The upper face of a delivery robot is a thin plastic assembly that must be held to a level metal sheet at two points, left and right, by 400 pieces of one pattern a year. At each point the sheet has an M4 thread, 120 mm from the robot's middle; the ABS frame behind the face passes 29 mm ahead of it as an upright surface of 1,094 mm radius, centred on the robot's middle, and is to be joined without marks on the outside. Someone may push or pull at the face with up to 135 N, all of it on one point, and the screw is turned from above.

The joint to the frame must not show, so it is cemented, and ABS on ABS makes a solvent joint as strong as the parts around it. That settles the material.

The lug is a flat piece of 8 mm plate. Its front edge is routed to the frame's curve and is about 49 mm long, which gives some 390 mm² of joint. At 135 N that is 0.35 MPa. From there it narrows to 23 mm at the 4.5 mm hole for the M4 screw, since the load gathers at that point.

The half millimetre of play in the hole takes up small errors when the face is set in place. The plate has no top or bottom, so the same piece turned over fits the other side. Routing needs no tool of its own.

The part in FreeCAD (millimetres):

```python
"""Brow lug."""

import FreeCAD as App
import Part
from FreeCAD import Vector

WALL = 3  # formed covers, after drawing
BOND = 0.1  # glue line
FACE_Y, FACE_R = -205, 1100  # face: its middle, and its radius across
RAIL_T = 8  # ABS rails that are bonded into the covers
BROW_SCREW = (120, -163)


def make_brow_lug():
    """Cemented to the brow frame, and screwed onto the top frame."""
    x, y = BROW_SCREW
    points = [(x - 30, FACE_Y), (x + 30, FACE_Y), (x + 8, y + 8), (x - 8, y + 8)]
    outline = Part.makePolygon([Vector(px, py, 0) for px, py in [*points, points[0]]])
    lug = Part.Face(outline).extrude(Vector(0, 0, RAIL_T))
    back_corners = [e for e in lug.Edges if e.BoundBox.ZLength > RAIL_T / 2 and e.CenterOfMass.y > y]
    lug = lug.makeFillet(3, back_corners)

    inset = 2 * (WALL + BOND)
    face_body = Part.makeCylinder(FACE_R - inset, RAIL_T + 2, Vector(0, FACE_Y + FACE_R, -1))
    hole = Part.makeCylinder(4.5 / 2, RAIL_T + 2, Vector(x, y, -1))
    return lug.common(face_body).cut(hole).removeSplitter()


result = make_brow_lug()
Part.show(result)
```
